- Toothed wheel that turns one vacuum nozzle; a belt drives four in a row.
- Seat: a ground spigot 10 across, standing 12 above the housing's face (z 0). Only the bearing's inner ring, up to 14.4 across, turns at z 0; the ring around it stands still.
- Belt: 2 mm pitch, 6 wide, running from z 5.5 to 11.5. The motor's pulley has 32 teeth and the ratio must be 1:1.
- A fixed guide covers the row: its roof lies at z 12.3, and a wall on each side, 10.68 from the axes, holds the belt's straight runs in the teeth.
- Next axes: 26 away.
- Torque up to 0.2 N m, 1,800 degrees a second, both ways, without play.
- 4,800 a year.

The ratio fixes 32 teeth, so the rim is 19.86 across. At that radius 0.2 N m is only 20 N of belt pull, which aluminium carries easily, and low inertia helps the motor.

The bore is 9.98 for a press fit on the 10 mm spigot: no key, no screw, no play. The hub is 13 across for the first 4 mm, so it stands on the inner ring and clears the still one. One flange, 21 across and 1 thick, keeps the belt from sinking. The fixed roof keeps it from climbing, so an upper flange isn't needed and the grooves can run out at the top.

That suits the process. The 32 grooves, 1.2 across, are drilled into the end of the bar and open as the rim is turned. Rim and bore come from one chucking, so the belt runs true. Neighbouring flanges clear each other by 5, but the guide's walls by only 0.18, so the flange can't be made larger.

CAD program (FreeCAD, mm):

```python
"""Sleeve. The toothed pulley on the spigot of the bearing's inner ring."""

import math
import FreeCAD as App
import Part
from FreeCAD import Vector

PICK_Z = 903
BLOCK_Z = (995, 1035)
TIP_Z = PICK_Z + 44
NOZZLE_L = 23
HOLDER = (11, 22)
SEAT_Z = TIP_Z + NOZZLE_L
SLEEVE_Z = (SEAT_Z + HOLDER[1], 1047)
SLEEVE_D = 10
PULLEY_Z = 1039
PULLEY_TEETH = 32
PULLEY_D = 19.86
GROOVE_D = 1.2
GROOVE_L = 7


def polar(radius, degrees, z=0):
    return Vector(radius * math.cos(math.radians(degrees)), radius * math.sin(math.radians(degrees)), z)


def belt_grooves(z):
    return [polar(PULLEY_D / 2 - 0.2, 360 * k / PULLEY_TEETH, z) for k in range(PULLEY_TEETH)]


length, flange = SLEEVE_Z[1] - BLOCK_Z[1], PULLEY_Z - BLOCK_Z[1]

pulley = Part.makeCylinder(PULLEY_D / 2, length - flange - 1, Vector(0, 0, flange + 1))
pulley = pulley.cut([Part.makeCylinder(GROOVE_D / 2, GROOVE_L, p) for p in belt_grooves(length - GROOVE_L)])

sleeve = Part.makeCylinder(13 / 2, flange)
sleeve = sleeve.multiFuse([Part.makeCylinder(21 / 2, 1, Vector(0, 0, flange)), pulley])
sleeve = sleeve.cut(Part.makeCylinder((SLEEVE_D - 0.02) / 2, length))

result = sleeve.removeSplitter()
Part.show(result)
```
